Quarter-turn locks hold the doors of a sheet-steel control cabinet, and each lock's cam needs something fixed to pull against. Take the lock's axis and the door's outer face as datum. The cabinet's side wall, 2 mm steel, has its inner face 26 mm from the axis. The cam turns with its gripping face 22.1 mm behind the door's face and reaches 24 mm from the axis; turned open, it is 9 mm to each side. The lock's threaded body, 22 mm across, passes in and out as the door moves. Somebody tugging at a locked door pulls with perhaps 200 N. With three locks to a machine, 600 pieces are needed a year.

The lug only has to fill the space between side wall and lock, so it is a small flat block: 30 mm long, 11 mm wide and 4 mm thick, welded to the wall by its long edge. It ends 15 mm from the lock's axis. That gives the cam 9 mm of overlap, and leaves 4 mm beside the lock's body and 6 mm beside the opened cam as the door swings.

Its rear face is set 22 mm behind the door's face, 0.1 mm short of the cam, so the cam turns in freely and a locked door gives only 0.1 mm outward. Inward it can move 1 mm before its edge meets the cabinet's, so the lug alone does not keep it from rattling; a 2 mm foam strip between the two edges is needed for that. A 200 N pull acts about 6.5 mm from the weld and bends the 30 × 4 mm root with some 16 N/mm².

S235 welds readily to the cabinet and is laser-cut. The two free corners have a 4 mm radius, since hands reach past them. It is coated with the cabinet.

The part in CadQuery (millimetres):

```python
"""Lock lug. The lock's axis is x = y = 0, and the side wall lies towards +x.
z = 0 is the lug's front face, 18 mm behind the door's outer face; +z runs into the cabinet."""

import cadquery as cq

lug = (
    cq.Workplane("XY")
    .box(11, 30, 4, centered=(False, True, False))
    .translate((15, 0, 0))
    .edges("|Z and <X")
    .fillet(4)
)

result = lug
```
